- The lower limb of a gripper finger, between two joints; it houses a motor and wiring.
- Datum: lower end face z = 0; x toward the gripping side, y across. The upper joint's face is at z = 50.5.
- Each joint enters with a tongue 18.94 × 18.54 mm, 7 mm long, with M1.6 threads at x = ±7.5, 3.5 mm in from the end face, reached from both sides. On the circuit board's side, a slot 4.2 mm wide runs the tongue's whole length at x = 0 for the cables.
- Motor: 16 mm across, on the centre line from z = 11.5 up.
- Gripping face: a pad 24 mm wide; under it an electrode board, whose cable tail goes inside near y = −4.9, z = 37.
- On one side: a 7 × 38 mm circuit board, 2.1 mm high with its plugs, reached from outside, under an 8.5 × 1 mm cover strip. Cables reach both its ends from inside. The other side has the same strip, but no board.
- Neighbours' outline: 22 × 26 mm.
- Load: 25 N toward −x, 121 mm above the lower screws. Oil mist. 180 a year.

Bending is mild: 25 N × 121 mm on a hollow 22 × 26 mm section gives about 3 MPa. The pockets set the walls. I mill the link from 7075-T6, which is hard enough to guard thin floors and small screw seats against dents.

An 18 mm square bore clears the motor and leaves corners for cables. At each end it widens to a 19 × 18.6 mm socket, 7.5 mm deep, so the tongue never bottoms.

The sides are 4 mm thick. Each has a groove for a strip and under it a bay 45 mm long, whose floor is 0.8 mm thick and 2.2 mm under the strip. That just takes the board with its plugs. Windows at the bay's ends let the cables out.

The gripping wall stays closed but for one 8 × 4.2 mm slot for the tail. Its edges have only 1 mm radii, so the flat is as wide as the pad. The lower screws sit in corner notches; the upper ones are countersunk.

The part in build123d (millimetres):

```python
"""Link. Here z counts from the lower joint's axis, 18 mm below the lower end face."""

from build123d import *

PROXIMAL = 86.5
LEAD = 0.3  # lead-in chamfer
CLEAR = {1.6: 1.8, 2: 2.2, 2.5: 2.7, 3: 3.4, 4: 4.5, 6: 6.6}
SUNK_HEAD = {1.6: 3, 2: 4.48, 4: 8.96}
LINK_W = 26
LINK_D = 22
CORNER = 2
FRONT_CORNER = 1  # the flat behind a pad is as wide as the pad
SEAM = 18
SOCKET_D = 19
SOCKET_W = 18.6
SOCKET_R = 2.1
SOCKET_L = 7.5
CROSS_X, CROSS_Z, NOTCH_W, NOTCH_DEPTH = 7.5, 3.5, 3.4, 1.8  # the link screws lie across the finger so that a driver reaches them
PLUG_W = 4.2
LINK_END = PROXIMAL - SEAM
LINK_BORE, BORE_R, WINDOW_R = 18, 4.1, 3.1
BAY_W = 7.3
BAY_L = 45
BAY_FLOOR = 9.8
BAY_WINDOW = 6.5
TAIL_AT, TAIL_SLOT = (-4.9, 55), (8, PLUG_W)  # for the tail of the proximal electrodes
STRIP_W = 8.5
STRIP_T = 1
STRIP_PLAY = 0.15
Y = Vector(0, 1, 0)
Z = Vector(0, 0, 1)


def on_side(y, spots=((0, 0),)):
    """Points (x, z) on a plane square to a joint's axis."""
    return [(x, y, z) for x, z in spots]


def across(y):
    """The sketch plane square to a joint's axis; it extrudes toward -Y."""
    return Plane.XZ.offset(-y)


def sink(points, out, steps, mode=Mode.SUBTRACT):
    """A round feature of (diameter, depth) corners at each point of a face that looks toward out."""
    corners = [(0, steps[0][1]), *steps] + ([(0, steps[-1][1])] if steps[-1][0] else [])
    tool = Solid.revolve(Face(Wire.make_polygon([(d / 2, 0, -depth) for d, depth in corners])), 360, Axis.Z)
    add([tool.moved(Location(Plane(p, z_dir=out))) for p in points], mode=mode)


def bored(points, out, d, depth, lead=0.0):
    """A hole with a flat floor, or one that runs through."""
    sink(points, out, [(d + 2 * lead, 0), (d, lead), (d, depth)] if lead else [(d, 0), (d, depth)])


def countersunk(points, out, m, depth, under=0.0):
    """The head lies flush, or so far under the face."""
    mouth = SUNK_HEAD[m] + 2 * under
    sink(points, out, [(mouth, 0), (CLEAR[m], (mouth - CLEAR[m]) / 2), (CLEAR[m], depth)])


def link_section():
    with BuildSketch() as section:
        Rectangle(LINK_D, LINK_W)
        fillet(section.vertices().group_by(Axis.X)[0], CORNER)
        fillet(section.vertices().group_by(Axis.X)[-1], FRONT_CORNER)
    return section.sketch


def cross_spots(z):
    return [(-CROSS_X, z), (CROSS_X, z)]


def socket(z, out):
    """The socket for a tongue in the end of a link, with its lead-in."""
    with BuildSketch(Plane.XY.offset(z)) as mouth:
        RectangleRounded(SOCKET_D, SOCKET_W, SOCKET_R)
    extrude(mouth.sketch, amount=-out * SOCKET_L, dir=Z, mode=Mode.SUBTRACT)
    with BuildSketch(Plane.XY.offset(z)) as wide:
        RectangleRounded(SOCKET_D + 2 * LEAD, SOCKET_W + 2 * LEAD, SOCKET_R + LEAD)
    extrude(wide.sketch, amount=LEAD, dir=Z * -out, taper=45, mode=Mode.SUBTRACT)


def corner_notches():
    """Four notches with the holes of the screws that hold a link on its tongue."""
    z = SEAM + CROSS_Z
    for side in (-1, 1):
        with BuildSketch(across(side * LINK_W / 2)) as notches:
            with Locations((-CROSS_X - NOTCH_W, z), (CROSS_X + NOTCH_W, z)):
                SlotCenterToCenter(2 * NOTCH_W, NOTCH_W)
        extrude(notches.sketch, amount=NOTCH_DEPTH, dir=Y * -side, mode=Mode.SUBTRACT)
        bored(on_side(side * LINK_W / 2, cross_spots(z)), Y * side, CLEAR[1.6], 5)


with BuildPart() as link:
    with BuildSketch(Plane.XY.offset(SEAM)):
        add(link_section())
        RectangleRounded(LINK_BORE, LINK_BORE, BORE_R, mode=Mode.SUBTRACT)
    extrude(amount=LINK_END - SEAM)
    socket(SEAM, -1)
    socket(LINK_END, 1)
    with Locations((0, -LINK_W / 2, 0), (0, LINK_W / 2, 0)):  # grooves for the side strips
        Box(STRIP_W + 2 * STRIP_PLAY, 2 * STRIP_T, 2 * PROXIMAL, mode=Mode.SUBTRACT)
    for side in (-1, 1):
        with BuildSketch(across(side * BAY_FLOOR)) as bay:
            with Locations((0, PROXIMAL / 2)):
                RectangleRounded(BAY_W, BAY_L, WINDOW_R)
        extrude(bay.sketch, amount=LINK_W, dir=Y * side, mode=Mode.SUBTRACT)
    with BuildSketch(Plane.XZ):
        with Locations(*[(0, (PROXIMAL + end * (BAY_L - BAY_WINDOW)) / 2) for end in (-1, 1)]):
            RectangleRounded(BAY_W, BAY_WINDOW, WINDOW_R)
    extrude(amount=LINK_W, both=True, mode=Mode.SUBTRACT)
    with BuildSketch(Plane.YZ):
        with Locations(TAIL_AT):
            SlotOverall(*TAIL_SLOT, rotation=90)
    extrude(amount=LINK_D, mode=Mode.SUBTRACT)
    corner_notches()
    for side in (-1, 1):
        countersunk(on_side(side * LINK_W / 2, cross_spots(LINK_END - CROSS_Z)), Y * side, 1.6, 5)

result = link.part
```
